This axle takes torque from a gear, turns one travel wheel and passes the rest to a coupling. Positions are in mm along it from the wheel's middle; the gear side is negative.

- Gear: -102 to -77, bore 20, key 6 x 20. A loose 4 mm spacer parts it from the bearing.
- Bearing 6004: -73 to -61, inner ring turning.
- Grease seal for a 25 mm shaft: -60 to -56.
- Wheel: -40 to 40, two halves clamped on the axle, which holds them lengthwise too; bore 20, key 6 x 20 centred at 20.
- Self-aligning bearing unit: 57 to 78, bore 20, slid on from the far end.
- Coupling: from 81.5, bore 20.05, key 6 x 20 centred at 92.5. The next shaft begins at 108.
- The gear case's wall is at -106.
- Peak: 48 N m, with a tooth force of 1.7 kN at -96.
- Outdoors, damp; 400 a year.

The tooth force hangs 29 mm outside the bearing's middle. It bends the axle with 49 N m, which is 63 MPa in 20 mm. The torque adds 54 MPa of shear where a keyway leaves about 16.5 mm. Stainless 303 carries both, resists damp and turns well.

One 25 mm collar, from -61 to -40, does three jobs: the bearing stops against one face, the wheel against the other, and the seal runs on it. A circlip at -102 closes the stack of bearing, spacer and gear.

The axle is 210 long, from -105 to 105, so it clears the case by 1 and the next shaft by 3. It is turned on centres and its seats are ground. Under bearing and gear it measures 20.01, a tight fit for a ring that turns. From the wheel onward it is 19.98, so bearing unit and coupling slide on. Three keyways lie in one line.

CAD program (OpenSCAD, mm):

```openscad
// Drive axle.

$fn = 96;

MODULE_L = 2278;
SEAM = 20;  // between the two rows of modules
TABLE = 2 * MODULE_L + SEAM;
MID = TABLE / 2;
CIRCLIP_GROOVE = 19;  // DIN 471, for a 20 mm shaft
CIRCLIP_SLOT = 1.3;
KEY_WIDTH = 6;  // DIN 6885 A, for a 20 mm shaft
KEY_LENGTH = 20;
KEY_IN_SHAFT = 3.5;
SHAFT_D = 20;
SEAT_20 = 20.01;
SLIDE_20 = 19.98;  // h7, where a wheel, flange unit or sleeve grips
LEAD = 0.5;  // lead-in chamfer
TAIL = 3;  // shaft beyond a circlip's face
CENTRE_D = 4;  // centre holes, 60 degrees
STATION_PITCH = 2250;
HANGER_W = 112;
STATIONS = [for (k = [-1, 0, 1]) MID + k * STATION_PITCH];
RAIL_L = 2 * STATION_PITCH + HANGER_W;
RAIL_START = MID - RAIL_L / 2;
WHEEL_W = 80;
HOUSING_STEP = 5;
COLLAR_D = 25;
AXLE_END = 105;
AXLE_KEY = 92.5;
WHEEL_KEY = 20;
PLATE_T = 10;
GEAR_FACE = RAIL_START - PLATE_T;  // the gear plate's outer face; gears are placed outward from it
GEAR_L = 25;
GEAR_FROM = 11;
GEAR_TO = GEAR_FROM + GEAR_L;
HUB_FACE = WHEEL_W / 2;
AXLE_FACE = GEAR_FACE - STATIONS[0];

AXLE_START = AXLE_FACE - GEAR_TO - TAIL;
COLLAR_START = AXLE_FACE + HOUSING_STEP;
CIRCLIP_FACE = AXLE_FACE - GEAR_TO;
KEYS = [AXLE_FACE - GEAR_FROM - GEAR_L / 2, WHEEL_KEY, AXLE_KEY];

// The stepped shaft with its lead-ins, circlip groove and centre holes.
module shaft() {
    centre_depth = CENTRE_D / 2 / tan(30);
    rotate_extrude()
        polygon([
            [0, AXLE_START + centre_depth],
            [CENTRE_D / 2, AXLE_START],
            [SEAT_20 / 2 - LEAD, AXLE_START],
            [SEAT_20 / 2, AXLE_START + LEAD],
            // circlip groove
            [SEAT_20 / 2, CIRCLIP_FACE - CIRCLIP_SLOT],
            [CIRCLIP_GROOVE / 2, CIRCLIP_FACE - CIRCLIP_SLOT],
            [CIRCLIP_GROOVE / 2, CIRCLIP_FACE],
            [SEAT_20 / 2, CIRCLIP_FACE],
            // collar
            [SEAT_20 / 2, COLLAR_START],
            [COLLAR_D / 2 - LEAD, COLLAR_START],
            [COLLAR_D / 2, COLLAR_START + LEAD],
            [COLLAR_D / 2, -HUB_FACE - LEAD],
            [COLLAR_D / 2 - LEAD, -HUB_FACE],
            [SLIDE_20 / 2, -HUB_FACE],
            // wheel end
            [SLIDE_20 / 2, AXLE_END - LEAD],
            [SLIDE_20 / 2 - LEAD, AXLE_END],
            [CENTRE_D / 2, AXLE_END],
            [0, AXLE_END - centre_depth]
        ]);
}

// A round-ended keyway on the +x side, centred on the height middle.
module keyway(middle) {
    translate([SHAFT_D / 2 - KEY_IN_SHAFT, 0, middle])
        rotate([0, 90, 0])
            hull()
                for (side = [-1, 1])
                    translate([side * (KEY_LENGTH - KEY_WIDTH) / 2, 0, 0])
                        cylinder(d = KEY_WIDTH, h = KEY_WIDTH);
}

difference() {
    shaft();
    for (middle = KEYS)
        keyway(middle);
}
```
